In a robot joint's brake, a steel star wheel must slip on the motor shaft at about 1.7 N m, to spare the gear. One of these parts lies on each side of the wheel and turns with the shaft. The shaft is 24.9 mm in diameter there, with two flats 23 mm apart. The wheel has a 25.1 mm bore and a solid hub out to about 22 mm radius. A spring presses the stack together with 340 N; a circlip on the shaft backs it and must carry no torque. The washer between spring and circlip is picked, from 0.6 to 1.4 mm thick, until the wheel slips within a tenth of 1.7 N m. The stack runs dry, beside a magnetic encoder. With two in each of three joints, 18,000 are needed a year.

Slip torque follows from the ring of contact. With an outside diameter of 40 mm and the wheel's 25.1 mm bore, the mean radius is 16.3 mm, and two faces at a friction of 0.15 give 2 × 0.15 × 340 × 0.0163 = 1.7 N m. The pressure is only 0.45 MPa. Dry friction strays, though: the choice of washer shifts the spring's force by a fifth either way, which covers a friction of 0.13 to 0.19. Beyond that, the spring must change.

Phosphor bronze runs dry against steel without seizing, and it isn't magnetic. The hole copies the shaft: 25.1 mm round with flats 23.1 mm apart. The flats take the plate's half of the torque, about 90 N at each of two corners, so the circlip feels thrust alone. The 0.1 mm of play lets the plate slide and lie flat against the wheel.

It is blanked from hard strip, 0.8 mm thick. A compound die cuts hole and rim in one stroke, which keeps them concentric.

The part in build123d (millimetres):

```python
"""Large brake friction plate."""

from types import SimpleNamespace as Sizes
from build123d import *

def spaced(count, first=0.0):
    return [first + k * 360 / count for k in range(count)]


UPPER_ARM_SIDE = 137.8
WRIST_AHEAD = 99.7
SHORT_BUTTON = 6
FLAT_RING = 1.2
WEAR_RING = 0.9
TOOTH_HEIGHT = 1.1


def seam_sizes(r, band):
    return Sizes(r=r, band=band, clamp=r - FLAT_RING, screw=r - 7.3, lip=r - 12.5, neck=r - 15.5, bore=r - 19)


LARGE_SEAM = seam_sizes(58, 13)
SPIGOT_DEPTH = 8.5
COLLAR = 6.5
LARGE = Sizes(
    name="Large", r=58, end=64.5, band=LARGE_SEAM.band, wall=3, rim=32.6, slope=24, blend=18,
    lid_top=66.5, lid_tilt=11, lid_crown=3, lid_edge=6, lid_notch=9, lid_floor=5, lid_screw=12, posts=(45, 135, 225, 315), post_r=50,
    # gear, motor and brake
    top_posts=(45, 315), top_standoff=15, window=(12, 25), ribs=(67.5, 112.5, 157.5, 180, 202.5, 247.5, 292.5),
    gear_r=55, seat=-28.5, main_bore=32.5, race_r=44, main_width=16, spline_r=42.5, spline_width=12, pitch_r=31.75,
    gear_screw=(4, 25), gear_screws=spaced(8, 22.5), gear_circle=51, flange_screw=25, flange_screws=spaced(18, 10), flange_circle=36,
    web=6, pilot=6, land_r=45, seal_width=8, shaft_seal=(16, 21, 5), bearing=(12.5, 14.4, 18.5, 7), shaft_bore=9.5, cam_seat=14, rotor_seat=15,
    stator_r=38, rotor_r=22.5, stack=26, end_turns=4, deck=11.5, deck_wall=3.5, deck_thread=8, lead_angle=270, lead_slot=10,
    tube_bearing=(7.5, 8.4, 10.5, 4), tube_seal=(10.5, 3), bearing_spring=(0.8, 3, 160), track_r=17, reader_r=13.5, hub_screw=180, board_r=54, grommet=1.9,
    pin_d=6, pin_boss=9.6, pin_angle=90, pin_r=43.5, pin_spring=(7.5, 0.4), pin_coils=3, circlip=(11.95, 1.2), clutch_r=20, clutch=(0.8, 3.5, 340), clutch_flats=23,
    plugs=dict(port_power=(32, -8, 90), port_bus=(32, 8, 90), shaft_power=(-7, 30, 0), shaft_bus=(7, 30, 0), fused_power=(-17, 30, 0), motor=(0, -25.5, 180)),
    shaft_tails=(45, 50), port_tails=(33, 41), tie=28, tie_gap=2.1, motor_leads=47, rated=120, peak=150)
WRIST = Sizes(
    name="Wrist", r=37.5, end=46, band=7, wall=2.5, rim=23.2, slope=22, blend=12,
    lid_top=58, lid_tilt=0, lid_crown=2, lid_edge=5, lid_notch=5, lid_floor=2, lid_screw=SHORT_BUTTON, posts=(60, 180, 300), post_r=30,
    # gear, motor and brake
    top_posts=(60, 180, 300), top_standoff=10, window=(11, 18), ribs=(90, 150, 210, 270),
    gear_r=35, seat=-21.5, main_bore=18.5, race_r=26.5, main_width=12, spline_r=25, spline_width=7, pitch_r=17.8,
    gear_screw=(3, 20), gear_screws=spaced(6, 30), gear_circle=32, flange_screw=16, flange_screws=spaced(8, 22.5), flange_circle=22,
    web=4, pilot=4, land_r=29, seal_width=5, shaft_seal=(11, 14, 4), bearing=(8.5, 9.95, 13, 5), shaft_bore=6, cam_seat=9.5, rotor_seat=10,
    stator_r=25, rotor_r=14.7, stack=12, end_turns=3.5, deck=4.5, deck_wall=3, deck_thread=7, lead_angle=240, lead_slot=8,
    tube_bearing=(5, 5.7, 7.5, 4), tube_seal=(7, 3), bearing_spring=(0.5, 3, 60), track_r=14.5, reader_r=11.2, hub_screw=195, board_r=33.5, grommet=1.05,
    pin_d=4, pin_boss=6.8, pin_angle=120, pin_r=28.5, pin_spring=(5.4, 0.35), pin_coils=5, circlip=(8.1, 1.0), clutch_r=12, clutch=(0.6, 3.3, 100), clutch_flats=16,
    plugs=dict(port_power=(18.5, 7.5, 90), port_bus=(19, -5.8, 0), shaft_power=(-1, 20, 0), shaft_bus=(-17, 11.5, 60), motor=(-9.5, -16.5, 330)),
    shaft_tails=(31, 33), port_tails=(26, 28), tie=13.5, tie_gap=1.5, motor_leads=65, rated=14, peak=28)
HAT_BRIM = 2
SHIELD = 1.5
BEARING_SHOULDER = 2
STAR_LEVEL = 7.2
STAR = 1.5
FRICTION_PLATE = 0.8
STAR_SPRING = 1.5
SCREEN = 1
CLUTCH_PLAY = 0.1
READER_GAP = 1.4
TRACK = 1
TRACK_SHIM = 0.3
TRACK_HUB = 6
LOW_STANDOFF = 20
BOARD = 1.6
MID_STANDOFF = 10
WIRE_PLATE = 1
GROMMET_BRIM = 1.5
GROMMET_NECK = 4
for m in (LARGE, WRIST):
    m.port = (UPPER_ARM_SIDE if m is LARGE else WRIST_AHEAD) - m.end - m.band
    m.mouth = WEAR_RING - m.end  # where the housing ends; the wear ring makes up the barrel's length
    m.main_top = m.seat - HAT_BRIM
    m.main_foot = m.main_top - m.main_width
    m.face = m.main_foot - m.spline_width  # where the output flange bears on the circular spline
    m.nose = -m.end - (m.band / 2 + TOOTH_HEIGHT if m is LARGE else m.band + SPIGOT_DEPTH - COLLAR)
    m.stack_foot = m.seat + SHIELD + 0.5 + m.end_turns
    m.stack_top = m.stack_foot + m.stack
    m.shield_flat = m.stator_r + 1.3
    m.journal, m.inner_ring, m.bearing_r, m.bearing_width = m.bearing
    m.rear_foot = m.deck - m.deck_wall
    m.rear_top = m.rear_foot + m.bearing_width
    m.hub_top = m.rear_top + BEARING_SHOULDER
    m.star = m.deck + STAR_LEVEL
    m.screen = m.star + STAR + FRICTION_PLATE + STAR_SPRING
    m.circlips = (m.star - FRICTION_PLATE - m.circlip[1], m.screen + SCREEN)
    m.board = m.deck + LOW_STANDOFF
    m.plate = m.board + BOARD + MID_STANDOFF
    m.neck = m.plate + WIRE_PLATE + GROMMET_BRIM + GROMMET_NECK / 2 + 0.2  # where the tie grips the shaft's wires
    m.motor_track, m.output_track = m.board - READER_GAP, m.board + BOARD + READER_GAP
    m.shaft_foot, m.shaft_top = m.face - m.bearing_width, m.motor_track - TRACK - TRACK_SHIM
    m.tube_r, m.tube_foot, m.tube_top = m.tube_bearing[0], m.nose + 1.5, m.output_track + TRACK_HUB - 1.2
m = LARGE

with BuildPart() as plate:
    with BuildSketch():
        Circle(m.clutch_r)
    extrude(amount=FRICTION_PLATE)
    with BuildSketch():
        Circle(m.journal + CLUTCH_PLAY / 2)
        Rectangle(m.clutch_flats + CLUTCH_PLAY, 2 * m.clutch_r, mode=Mode.INTERSECT)
    extrude(amount=FRICTION_PLATE, mode=Mode.SUBTRACT)

result = plate.part
```
